This is the front housing of a hot-swap drive tray, carrying its handle, latch, release button and lights. Measure x from the tray's centreline, y rearward, z from the underside. It fixes to a 0.5 mm steel plate with its front at y = -0.7 and 2.1 mm holes at x = -32.3, -28.3 and 19.9, z = 2.4 and 13.1. A lamp board, 0.8 mm thick, lies on that plate from x = -3.3 to 35. The handle turns 52° on a 2 mm pin at (x, y) = (-31, -11.5), with a heel 8.3 mm high; the latch rocks on another at (19.9, -3.8). An 11 mm lens sits at x = 10.8 and a 9.2 × 10.8 mm button at x = 29.3, both at mid-height. The lens stands on two feet 2.4 mm wide, the button on two legs 5 mm wide; both pairs reach 6.15 mm above and below mid-height. The handle's pin can load the housing with 125 N along y, either way. Stay within x = -33.9 to 37.9, z = 0.1 to 15.5 and behind y = -17.8. Volume: 300,000 a year, V-0.

So many seats in one small block point to injection moulding, in PC-ABS V0 for toughness and flame rating. Slides carry the core pins for both pin holes and core the bosses behind the lugs, which keeps the walls even.

The 125 N go through two lugs about 3 mm thick, at roughly 11 MPa bearing on the 2 mm pin. Four of the six heat-stake pegs stand close to this pin; if they take the whole load they see 125 / (4 × 3.14) = 10 MPa. The pin holes are 1.98 mm, for a press fit.

A post beside the heel stops the open handle. The lens housing and the button's chamber both open to the rear, so their parts are laid in and trapped by the lamp board. The front wall at the button is 1.7 mm thick, with 0.2 mm of clearance round the button. Outer walls are 1.0 to 1.3 mm, thinnest at the front edge under the handle, with 0.5° of draft.

CAD program (FreeCAD, mm):

```python
"""Bezel."""

import FreeCAD as App
import Part
from FreeCAD import Vector
from math import cos, radians, sin, sqrt, tan

DRIVE_W = 69.85
SHEET = 0.5
HEIGHT = 15.5
MID = HEIGHT / 2
LINER_X = (DRIVE_W + 0.35) / 2
DRAFT, PLAY = 0.5, 0.2
RAIL_IN, RAIL_T = LINER_X + SHEET, 2.2
RAIL_OUT = RAIL_IN + RAIL_T
PEG_D = 2
PEG_POINT = 0.4
HEAD_D = 3.2
DIMPLE_H = 0.7
PLATE_Y = -0.2
FOIL = 0.1
BACK, FRONT, EDGE, WALL = PLATE_Y - SHEET, -15.3, -12.4, 1.3
BEZEL_LEFT, BLOCK_X, LUG_R = -33.6, 22.7, 2.2
POST_X, POST_Y = (-24.4, -21.7), -9  # stops the open lever
HOUSING_X, HOUSING_Y, HOUSING_WALL = (2.5, 17.6), -8.5, 1.2
BLOCK_BACK = FRONT + 1.7
PIVOT = (-31, -11.5)
LATCH_PIVOT = (19.9, -3.8)
PIN_HOLE = 1.98
LUG_T, LUG_X, CORING = 3, -28, (-32.3, -28.3, -6.5, -2.2)  # the lugs that carry the lever's pin, and the pocket behind each
BOSS_W, BOSS_Z = 3.8, 3.45
BOSSES = [(-30.3, 6.4, -8.5), (LATCH_PIVOT[0], BOSS_W, -7)]  # x, width and front end
BEZEL_PEGS = [(x, MID + side * 5.35) for x in (*CORING[:2], LATCH_PIVOT[0]) for side in (-1, 1)]
OPEN = 52
BUTTON_X = 29.3
BUTTON_W = 9.2
BUTTON_H = 10.8
BUTTON_LEG = (5, 1.6)
LEG_REACH = 6.15
LENS_X = 10.8
LENS_TUBE = 11
LENS_FOOT, KEYWAY = (2.4, 1.15), 0.8  # the feet sit in keyways of the bezel
BOARD_T = 0.8
SEAT = BACK - BOARD_T
LENS_SHOULDER = SEAT - HOUSING_Y - HOUSING_WALL


def front(shape, y):
    """Turns a shape from the xy plane to (x, z), so that its z faces the aisle."""
    return shape.rotated(Vector(0, 0, 0), Vector(1, 0, 0), 90).translated(Vector(0, y, 0))


def panel(u0, u1, v0, v1, radius, z=0):
    """A rounded rectangle by its edges, at height z."""
    r, k = radius, radius * (1 - sqrt(0.5))
    edges = [
        Part.LineSegment(Vector(u0 + r, v0, z), Vector(u1 - r, v0, z)),
        Part.Arc(Vector(u1 - r, v0, z), Vector(u1 - k, v0 + k, z), Vector(u1, v0 + r, z)),
        Part.LineSegment(Vector(u1, v0 + r, z), Vector(u1, v1 - r, z)),
        Part.Arc(Vector(u1, v1 - r, z), Vector(u1 - k, v1 - k, z), Vector(u1 - r, v1, z)),
        Part.LineSegment(Vector(u1 - r, v1, z), Vector(u0 + r, v1, z)),
        Part.Arc(Vector(u0 + r, v1, z), Vector(u0 + k, v1 - k, z), Vector(u0, v1 - r, z)),
        Part.LineSegment(Vector(u0, v1 - r, z), Vector(u0, v0 + r, z)),
        Part.Arc(Vector(u0, v0 + r, z), Vector(u0 + k, v0 + k, z), Vector(u0 + r, v0, z)),
    ]
    return Part.Wire([edge.toShape() for edge in edges])


def drafted_panel(u0, u1, v0, v1, radius, length):
    """A rounded block that narrows along z from the xy plane."""
    d = abs(length) * tan(radians(DRAFT))
    tip = panel(u0 + d, u1 - d, v0 + d, v1 - d, radius - d, length)
    return Part.makeLoft([panel(u0, u1, v0, v1, radius), tip], True, True)


def drafted_block(x0, x1, z0, z1, start, end):
    """A block by its edges at y = start, narrowing towards y = end."""
    d = abs(end - start) * tan(radians(DRAFT))
    if end < start:
        return Part.makeWedge(x0 + d, end, z0 + d, z0, x0, x1 - d, start, z1 - d, z1, x1)
    return Part.makeWedge(x0, start, z0, z0 + d, x0 + d, x1, end, z1, z1 - d, x1 - d)


def headed_stake(staked):
    """A peg along z with a flat head behind the sheet, or as moulded, pointed and with the same volume."""
    r, head = PEG_D / 2, HEAD_D / 2
    if staked:
        return Part.makeCylinder(r, SHEET).fuse(Part.makeCylinder(head, DIMPLE_H, Vector(0, 0, SHEET)))
    length = SHEET + (DIMPLE_H * head**2 + PEG_POINT**2 * (r - PEG_POINT / 3)) / r**2
    point = Part.makeCone(r, r - PEG_POINT, PEG_POINT, Vector(0, 0, length - PEG_POINT))
    return Part.makeCylinder(r, length - PEG_POINT).fuse(point)


def bezel_rooms():
    """The lens housing and the button's chamber, both open to the rear."""
    housing = front(
        drafted_panel(
            HOUSING_X[0] + HOUSING_WALL, HOUSING_X[1] - 1, WALL, HEIGHT - WALL, 0.6, LENS_SHOULDER - KEYWAY
        ),
        SEAT,
    )
    half_w, half_h = LENS_FOOT[0] / 2 + PLAY, LEG_REACH + PLAY
    keyways = drafted_block(
        LENS_X - half_w, LENS_X + half_w, MID - half_h, MID + half_h, SEAT, SEAT - LENS_SHOULDER
    )
    chamber = drafted_block(BLOCK_X - 0.15, RAIL_OUT - WALL, WALL, HEIGHT - WALL, SEAT, BLOCK_BACK)
    return housing.fuse(keyways).fuse(chamber)


def lug_pocket(way):
    """Cores the boss behind the upper or lower lug, from outside."""
    pocket = drafted_panel(*CORING, 0.6, way * (WALL - BOSS_Z))
    return pocket.translated(Vector(0, 0, HEIGHT)) if way > 0 else pocket


staked = True

px, py = PIVOT
lug = (px - LUG_R * sin(radians(OPEN)), py - LUG_R * cos(radians(OPEN)))
flank = (BEZEL_LEFT + 0.1, lug[1] + (lug[0] - BEZEL_LEFT - 0.1) * sin(radians(OPEN)) / cos(radians(OPEN)))

# the lug's round ends where it meets the slope up to the edge
toe, slope_end = Vector(px + 0.5, py - LUG_R + 0.07, 0), Vector(px + 3.5, EDGE, 0)
slope = (slope_end - toe).normalize()
arm = toe - Vector(px, py, 0)
along = arm.dot(slope)
round_end = toe + slope * (sqrt(along**2 - arm.dot(arm) + LUG_R**2) - along)

outline = Part.makePolygon([
    round_end, slope_end,
    Vector(BLOCK_X - 0.1, EDGE, 0), Vector(BLOCK_X, FRONT, 0), Vector(RAIL_OUT, FRONT, 0),
    Vector(RAIL_OUT, BACK, 0), Vector(BEZEL_LEFT, BACK, 0), Vector(*flank, 0), Vector(*lug, 0),
])
lug_round = Part.Arc(Vector(*lug, 0), Vector(px, py - LUG_R, 0), round_end).toShape()
profile = Part.Face(Part.Wire([*outline.Edges, lug_round]))
bezel = profile.extrude(Vector(0, 0, HEIGHT)).common(
    drafted_block(-RAIL_OUT, RAIL_OUT, FOIL, HEIGHT, BACK, FRONT)
)
rim = [
    edge for edge in bezel.Edges
    if edge.CenterOfMass.y < FRONT + 0.01 and edge.CenterOfMass.x > BLOCK_X + 0.01
]
bezel = bezel.makeChamfer(0.5, rim)

for x, wall in ((LUG_X, WALL - 0.12), (-RAIL_OUT, LUG_T)):  # the lever's bay, and the heel's between the lugs
    bezel = bezel.cut(drafted_block(x, BLOCK_X, wall, HEIGHT - wall, FRONT, SEAT))

# the board's seat
bezel = bezel.cut(
    Part.makeBox(2 * RAIL_OUT - WALL, BOARD_T, HEIGHT - 2 * WALL, Vector(-RAIL_OUT, SEAT, WALL))
)

for (x0, x1), y in ((POST_X, POST_Y), (HOUSING_X, HOUSING_Y)):
    bezel = bezel.fuse(drafted_block(x0, x1, WALL / 2, HEIGHT - WALL / 2, SEAT, y))
bezel = bezel.cut(bezel_rooms())

for x, width, y in BOSSES:  # they carry the pegs and keep heel and latch at mid-height
    for z in (WALL / 2, HEIGHT - BOSS_Z):
        bezel = bezel.fuse(drafted_block(x - width / 2, x + width / 2, z, z + BOSS_Z - WALL / 2, BACK, y))
bezel = bezel.cut(lug_pocket(1)).cut(lug_pocket(-1))

# guides of the button's legs
guide_x, guide_z = (BUTTON_LEG[0] + 2 * PLAY + 1.2) / 2, (HEIGHT - 2.8) / 2
for x in (BUTTON_X - guide_x, BUTTON_X + guide_x):
    for z in (MID - guide_z, MID + guide_z):
        bezel = bezel.fuse(drafted_block(x - 0.6, x + 0.6, z - 0.7, z + 0.7, BLOCK_BACK, SEAT))
button_w, button_h = BUTTON_W + 2 * PLAY, BUTTON_H + 2 * PLAY
button = Part.Face(
    panel(
        BUTTON_X - button_w / 2, BUTTON_X + button_w / 2,
        MID - button_h / 2, MID + button_h / 2,
        0.6,
    )
).extrude(Vector(0, 0, BLOCK_BACK - FRONT))
bezel = bezel.cut(front(button, BLOCK_BACK))
bezel = bezel.cut(
    Part.makeCylinder(
        (LENS_TUBE + PLAY) / 2, HOUSING_WALL + KEYWAY, Vector(LENS_X, HOUSING_Y, MID), Vector(0, 1, 0)
    )
)

# the pins' knurled ends are pressed in
for x, y in (PIVOT, LATCH_PIVOT):
    bezel = bezel.cut(Part.makeCylinder(PIN_HOLE / 2, HEIGHT, Vector(x, y, 0)))

peg = headed_stake(staked).rotated(Vector(0, 0, 0), Vector(1, 0, 0), -90)
for x, z in BEZEL_PEGS:
    bezel = bezel.fuse(peg.translated(Vector(x, BACK, z)))

result = bezel.removeSplitter()
Part.show(result)
```
